A proximity switch watches the carriages of a conveyor from just outside the edge of its base plate. It needs a holder that also takes its plug, so a failed switch can be changed without rewiring.

- Datum: the switch's axis, at the level of the base plate's underside.
- Switch M8 x 1, 45 mm long, upright, with its face 28 mm above the datum; held by two thin nuts.
- The base plate's edge is 37 mm inward. Two M4 threads in its underside stand 46 mm inward and 20 mm apart.
- Plug: M12 panel type with an 18 mm nut, level, under the base plate and facing inward or outward, with room for the switch's lead.
- Outward, 20 mm are free.
- A hand may push down on the outer end with 200 N; the bracket must not stay bent.
- 60 a year.

Switch and plug stand at right angles, so a strip with one bend holds both. It is S235, laser cut with all its holes, bent and zinc plated.

The strip lies against the base plate's underside. It reaches 10 mm outward from the switch's axis, and 80 mm inward to a tab that hangs down 44 mm. The tab's 12.4 mm hole is 32 mm down, so the plug sits under the plate, out of reach of hands above. The switch passes through an 8.5 mm hole, and its nuts set its height.

The push decides the thickness. From the outer end to the screws is 56 mm, so 200 N gives 11,200 N mm. There the two 4.5 mm holes leave 27 mm of the 36 mm width. At 4 mm thick the stress is 156 MPa against a yield of 235. At 3 mm it would be 277 MPa, and the bracket would stay bent.

The model, in build123d:

```python
"""Switch bracket. It carries the switch in its nose, and the switch's plug in its tab.
Drawn upside down: z = 0 lies against the base plate's underside, +z points down and +y outward."""

from build123d import *

CLEARANCE = {4: 4.5, 5: 5.5, 6: 6.6, 8: 9}
SHEET_CORNER_R = 4
STRAP_W, STRAP_T, STRAP_NOSE, STRAP_L, STRAP_TAB = 36, 4, 10, 80, 44
STRAP_SCREW_SPAN, STRAP_SCREW_Y, SWITCH_HOLE = 20, -46, 8.5
PLUG_HOLE = 12.4
PLUG_DROP = 32
BOTH = (-1, 1)
STRAP_HOLES = [(s * STRAP_SCREW_SPAN / 2, STRAP_SCREW_Y) for s in BOTH]
PLUG_SEAT = Pos(0, STRAP_T - STRAP_L, PLUG_DROP) * Rot(90, 0, 0)


def bent_strip(width, t, nose, length, tab):
    """A strip on z = 0, from y = nose to y = -length, where a tab is bent up."""
    with BuildPart() as strip:
        with BuildSketch(Plane.YZ) as side:
            Polygon((nose, 0), (nose, t), (t - length, t), (t - length, tab), (-length, tab), (-length, 0), align=None)
            fillet(side.vertices().sort_by_distance((t - length, t))[0], t)
            fillet(side.vertices().sort_by_distance((-length, 0))[0], 2 * t)
        extrude(amount=width / 2, both=True)
        corners = strip.edges().filter_by(Axis.Z).group_by(Axis.Y)[-1] + strip.edges().filter_by(Axis.Y).group_by(Axis.Z)[-1]
        fillet(corners, SHEET_CORNER_R)
    return strip.part


strip = bent_strip(STRAP_W, STRAP_T, STRAP_NOSE, STRAP_L, STRAP_TAB)
with BuildPart() as part:
    add(strip)
    Hole(SWITCH_HOLE / 2)
    with Locations(*STRAP_HOLES):
        Hole(CLEARANCE[4] / 2)
    with Locations(PLUG_SEAT):
        Hole(PLUG_HOLE / 2)

result = part.part
```
